- A claw-like ornament for the tail of a toy robot, which also closes the end of an axle so that the beams on it can't slide off.
- Datum: the axle's axis, and the middle of the ornament's 8 mm layer.
- The axle is cross-shaped, 4.75 mm over ribs 1.85 mm thick. It comes from the inner side and ends 3.9 mm beyond the middle.
- The next piece on the axle has its face 4.1 mm inward of the middle.
- One of the two points almost straight down; there the floor is about 43 mm below the axle.
- It should read as a claw from across a room, and keep the angle at which it was pushed on.
- Children from ten handle it: no sharp point, and a finger may push the tip with 5 N.
- 200,000 a year.

The layer and the axle's end set the root: a round hub 7.6 mm across and 7.8 mm thick, flush with the axle. A cross hole 0.05 mm tighter than the axle grips it and keeps the angle.

From the hub an oval blade runs out to 19.5 mm, well clear of the floor. It tapers from 6.8 × 4.4 mm to 1.8 × 1.4 mm, so it looks pointed but ends blunt.

A solid blade would be the thickest part and would sink as it cools. A slot 1.2 mm wide, from 4 to 16 mm out, enters from one narrow edge and runs past the middle, with a floor that follows the far edge 1.5 to 1.6 mm inside it, so the other edge looks whole. If it started 7 mm out and stopped short of the middle, the half behind the slot, and the root between hub and slot, would stay solid and about 4 mm thick, and would still sink. The walls round the slot are about 1.6 mm at most, and 5 N at the tip stresses them by less than 10 MPa, where ABS bears about 40. The tip beyond the slot is solid, 2.5 mm thick at most, since walls there would be under 0.7 mm.

Orange ABS, injection moulded, gives the colour without paint. The mould parts on the middle plane, where the core pins for the cross hole meet, and one slide forms the slot.

CAD program (FreeCAD, mm):

```python
"""Tooth."""

from math import cos, radians, sin, tan

import FreeCAD as App
import Part
from FreeCAD import Vector

BEAM_T = 7.8
BEAM_W = 7.6  # the hub's diameter at the middle plane
CROSS_D, CROSS_RIB = 4.7, 1.8
DRAFT = 0.6
TOOTH_SECTIONS = [(1, 6.8, 4.4), (9.75, 6.4, 3.8), (19.5, 1.8, 1.4)]  # along, width, thickness
TOOTH_SLOT = (1.2, [(4, 2), (9.75, 1.7), (16, 0.5)])  # width, and the floor's points: along, past the middle


def post(diameter, start, end, angle=DRAFT):
    """A round post or hole along Z that has its diameter at start, and widens toward end."""
    length = abs(end - start)
    return Part.makeCone(diameter / 2, diameter / 2 + length * tan(radians(angle)), length,
                         Vector(0, 0, start), Vector(0, 0, end - start))


def panel(x, z, radius, y):
    """A rounded rectangle from its two ranges, square to Y."""
    corners = [
        (x[1] - radius, z[1] - radius),
        (x[0] + radius, z[1] - radius),
        (x[0] + radius, z[0] + radius),
        (x[1] - radius, z[0] + radius),
    ]
    arcs = []
    for i, (cx, cz) in enumerate(corners):
        angles = [radians(90 * i + a) for a in (0, 45, 90)]
        arcs.append([Vector(cx + radius * cos(a), y, cz + radius * sin(a)) for a in angles])
    edges = []
    for i, arc in enumerate(arcs):
        edges.append(Part.Arc(*arc).toShape())
        edges.append(Part.makeLine(arc[2], arcs[(i + 1) % 4][0]))
    return Part.Wire(edges)


def cross_core(length):
    """Half of a cross hole: tight at z = 0, opening toward z = length."""
    opening = 2 * length * tan(radians(DRAFT))
    tight, wide = CROSS_RIB / 2, (CROSS_RIB + opening) / 2
    profile = Part.makePolygon([
        Vector(-CROSS_D, -tight, 0),
        Vector(-CROSS_D, tight, 0),
        Vector(-CROSS_D, wide, length),
        Vector(-CROSS_D, -wide, length),
        Vector(-CROSS_D, -tight, 0),
    ])
    rib = Part.Face(profile).extrude(Vector(2 * CROSS_D, 0, 0))
    ribs = rib.fuse(rib.rotated(Vector(0, 0, 0), Vector(0, 0, 1), 90)).removeSplitter()
    return post(CROSS_D, 0, length).common(ribs)


def cross_hole(length):
    core = cross_core(length / 2)
    return core.fuse(core.mirror(Vector(0, 0, 0), Vector(0, 0, 1)))


def tooth_slot():
    """It enters from one narrow edge, and its floor follows the other."""
    width, floor = TOOTH_SLOT
    start, end = floor[0][0], floor[-1][0]
    inset = BEAM_W * tan(radians(DRAFT))
    slot = Part.makeLoft([
        panel((start, end), (-width / 2, width / 2), 0.5, -BEAM_W / 2),
        panel((start + inset, end - inset), (-width / 2 + inset, width / 2 - inset), 0.5 - inset, BEAM_W / 2),
    ], True, True)
    # what stays solid behind the floor
    points = [Vector(x, y, -width) for x, y in floor + [(end, BEAM_W), (start, BEAM_W)]]
    behind = Part.Face(Part.makePolygon(points + points[:1])).extrude(Vector(0, 0, 2 * width))
    return slot.cut(behind)


sections = []
for x, width, thickness in TOOTH_SECTIONS:
    ellipse = Part.Ellipse(Vector(x, width / 2, 0), Vector(x, 0, thickness / 2), Vector(x, 0, 0))
    sections.append(Part.Wire(ellipse.toShape()))
part = Part.makeLoft(sections, True)
part = part.multiFuse([post(BEAM_W - 0.08, face, 0) for face in (BEAM_T / 2, -BEAM_T / 2)]).removeSplitter()
part = part.cut(cross_hole(BEAM_T)).cut(tooth_slot())

result = part.removeSplitter()
Part.show(result)
```
